The box of the uppermost drawer in a hospital cart, for drugs and specimens up to 10 kg. Datum: the front panel's back face at its lower edge; distances backward and up, in mm.

- The front panel has flanges at top and bottom, leaving 1 to 100 free between them.
- Two ball slides present faces 394 apart. Rivets of 4 mm join them at height 50, 57 and 387 back. The slides bind if their spacing is forced, so each needs 0.5 of float either way. They reach from height 32.5 to 67.5; above them a width of 408 is free.
- A catch plate is welded under the floor at the rear, its upper face at height 8.
- A lock stands 405 back, up to height 73. The drawer can be pushed in 3.5 further.
- Hands reach in, so no sharp edges; wiped with disinfectant.
- 500 a year.

The catch plate puts the floor's underside at height 8. With walls 84 high, the box ends at 92, under the panel's upper flange. Its rear wall stands 399 back, so 2.5 mm remains to the lock with the drawer pushed in.

One blank of 0.8 mm 304 is laser-cut and folded into a tray. Tabs on the side walls are spot welded to front and back, so there are no seams to grind. The side and rear edges are hemmed outward for hands; the front wall lies against the panel. The tabs, the slots, the hems' ends and the front wall's top have laser-cut edges within reach, which would cut a hand if they were left bare. So brushes round the blank's edges to 0.2 mm on both faces before it is folded.

Below the hems the box is 393 wide, which leaves 0.5 mm a side for a shim at each rivet. For the float, a U-shaped slot round each rivet frees a tongue 10 mm wide. The rivet holds its upper end flat to the slide, so it bends sideways in an S over 35 mm, and half a millimetre takes up to 12 N. The load, some 30 N a rivet, only pulls along the tongue, so the drawer doesn't sag on it.

Tongues 13 mm wide would leave only 2 mm of flat wall between the rear slots and the corner's bend, and folding would pull the slots out of shape; about 3 mm is needed. At 10 mm they leave 3.5 mm, and still seat the 8 mm shims whole.

CAD program (CadQuery, mm):

```python
"""Top drawer box. The origin lies midway between the slides at the floor's underside, 219 behind the front panel's back face and 8 over its lower edge; y points forward and z up."""

from math import sqrt
import cadquery as cq

CABINET_W = 444
CABINET_L = 440
SKIN_T = 1
HAT = (27, 12, 14)
HAT_Y = 160
SLIDE_DEEP = 10
SLIDE_SCREWS, SLIDE_RIVETS, SLIDE_UP = (37, 357), (35, 365), 50  # back from the slide's front end; over the drawer's lower edge
RAIL_SHIM, TONGUE, TONGUE_ROOT, TONGUE_SLOT = (8, 4, 0.5), 10, 7, 1  # each rail stands off its box on two shims, and floats on two tongues by 0.5 either way
BOX_T = 0.8  # the blank's edges are rounded to 0.2 on both faces before folding; they are drawn sharp
BOX_UP = 8
BOX_BACK = -180
TOP_BOX_H = 84
HEM = 8
BOX_TAB = 14
FAR = 700


def outline(plane, points):
    """A closed wire through square corners (x, y) or (x, y, radius), from a sharp one."""
    wire, at = plane.moveTo(*points[0]), cq.Vector(points[0])
    for before, corner, after in zip(points, points[1:], points[2:] + points[:1]):
        tip, radius = cq.Vector(corner[:2]), corner[2] if len(corner) > 2 else 0
        back, on = (cq.Vector(before[:2]) - tip).normalized(), (cq.Vector(after[:2]) - tip).normalized()
        start, end = tip + back * radius, tip + on * radius
        if (start - at).Length > 1e-6:
            wire = wire.lineTo(start.x, start.y)
        if radius:
            middle = tip + (back + on) * (radius * (1 - sqrt(0.5)))
            wire = wire.threePointArc((middle.x, middle.y), (end.x, end.y))
        at = end
    return wire.close()


def beside(points, gap):
    """The line that runs parallel to points, gap to their left."""
    ways = [(cq.Vector(b[:2]) - cq.Vector(a[:2])).normalized() for a, b in zip(points, points[1:])]
    line = []
    for point, arrive, leave in zip(points, ways[:1] + ways, ways + ways[-1:]):
        mitre = cq.Vector(0, 0, 1).cross(arrive + leave) * (1 / (1 + arrive.dot(leave)))
        radius = [point[2] - gap * (1 if arrive.cross(leave).z > 0 else -1)] if len(point) > 2 else []
        line.append((point[0] + gap * mitre.x, point[1] + gap * mitre.y, *radius))
    return line


def bent(plane, points, thick):
    """The section of bent sheet whose one face runs through points, with the metal to their left."""
    line = [points[0]]
    for a, b, c in zip(points, points[1:], points[2:]):
        left = (cq.Vector(b[:2]) - cq.Vector(a[:2])).cross(cq.Vector(c[:2]) - cq.Vector(b[:2])).z > 0
        line.append(b if len(b) > 2 else (*b, thick + thick * left))
    line.append(points[-1])
    return outline(plane, line + beside(line, thick)[::-1])


def across(half):
    """A line on one side, continued by its mirror image on the other."""
    return half + [(-p[0], *p[1:]) for p in half[::-1]]


WALL_X, WALL_Y = CABINET_W / 2, CABINET_L / 2
SLIDE_X = WALL_X - SKIN_T - HAT[2]
SLIDE_Y = HAT_Y + SLIDE_SCREWS[0]
BOX_X, BOX_FRONT = SLIDE_X - SLIDE_DEEP - RAIL_SHIM[2], WALL_Y - SKIN_T


def tongue_slot(y):
    """The cut that frees a tongue of a side wall, round the rivet at y."""
    half, top = TONGUE / 2, SLIDE_UP - BOX_UP + TONGUE / 2
    points = [(y - half, TONGUE_ROOT), (y - half, top, 3), (y + half, top, 3), (y + half, TONGUE_ROOT)]
    return bent(cq.Workplane("YZ"), points, TONGUE_SLOT).extrude(FAR, both=True)


height = TOP_BOX_H

corner, crown, lap = 2 * BOX_T + 0.3, height - BOX_T, BOX_T + 0.05
tabs = [(BOX_X - BOX_TAB, BOX_BACK + lap), (BOX_X, BOX_BACK + lap), (BOX_X, BOX_FRONT - lap), (BOX_X - BOX_TAB, BOX_FRONT - lap)]
short = lap + 4 * BOX_T


def hemmed(x):
    return [(x - 2 * BOX_T, height - HEM), (x - 2 * BOX_T, crown), (x, crown), (x, 0)]


sides = bent(cq.Workplane("XZ", origin=(0, BOX_FRONT - short, 0)), across(hemmed(-BOX_X)), BOX_T).extrude(BOX_FRONT - BOX_BACK - 2 * short)
ends = bent(cq.Workplane("YZ"), [*hemmed(BOX_BACK), (BOX_FRONT, 0), (BOX_FRONT, height)], BOX_T).extrude(BOX_X - corner, both=True)
tabbed = bent(cq.Workplane("XY", origin=(0, 0, 5 * BOX_T)), tabs, BOX_T).extrude(height - HEM - 8 * BOX_T)
box = sides.union(ends).union(tabbed).union(tabbed.mirror("YZ"))

rivets = [SLIDE_Y - y for y in SLIDE_RIVETS]
box = box.cut(
    cq.Workplane("YZ")
    .pushPoints([(y, SLIDE_UP - BOX_UP) for y in rivets])
    .circle(4.2 / 2)
    .extrude(FAR, both=True)
)
for y in rivets:
    box = box.cut(tongue_slot(y))

result = box
```
